The arc of a submerged arc tractor is hidden under flux, so the operator steers by a mechanical pointer that runs ahead of it over the seam.

- It is held upright in a cross-drilled stud, in a 4.1 mm hole whose centre is 232 mm above the plate. The stud is 12 mm thick, and an M5 screw presses on the pointer from the side.
- Its tip must be adjustable from touching the plate to 50 mm above it, without taking the pointer out.
- A steel sleeve, 50 mm long with a bore of 4.05 mm, is glued on below the stud, from 119 to 169 mm above the tip.
- The pointer swings round the torch, and in part of its swing it stands under the wire feeder's gearbox, whose underside is 331 mm above the plate.
- It carries no load, but gets knocked, and meets hot slag and dust.
- The operator must be able to read the seam to about a millimetre.
- 300 a year.

A straight rod is enough. The stud's hole and the sleeve both call for 4 mm, and bright drawn rod comes at that size, so only the ends are machined. I take free-cutting steel, zinc plated. It stands hot slag, and if it gets bent it can be straightened or cheaply replaced.

The length is 275 mm. With the tip on the plate, 43 mm still stand above the stud's centre, so the screw always presses on full rod. With the tip raised by 50 mm, the top stands 325 mm above the plate, and 6 mm stay free under the gearbox. A rod of 291 mm would run 10 mm into it, and its tip could be raised there by only 40 mm.

The lower end tapers over 12 mm to a flat of 0.8 mm. That is fine enough to read a seam to a millimetre, but blunter than a needle, which would bend on the plate or hurt a hand. The upper edge is broken by 0.4 mm.

CAD program (CadQuery, mm):

```python
"""Pointer, upright, with its tip at z = 0."""

import cadquery as cq

POINTER_ENDS = (36, 311)  # heights above the plate with the tip 36 mm up; their difference is the length

length = POINTER_ENDS[1] - POINTER_ENDS[0]

result = (
    cq.Workplane("XZ")
    .polyline([(0, 0), (0.4, 0), (2, 12), (2, length), (0, length)])
    .close()
    .revolve(360, (0, 0), (0, 1))
    .faces(">Z")
    .edges("%CIRCLE")
    .chamfer(0.4)
)
```
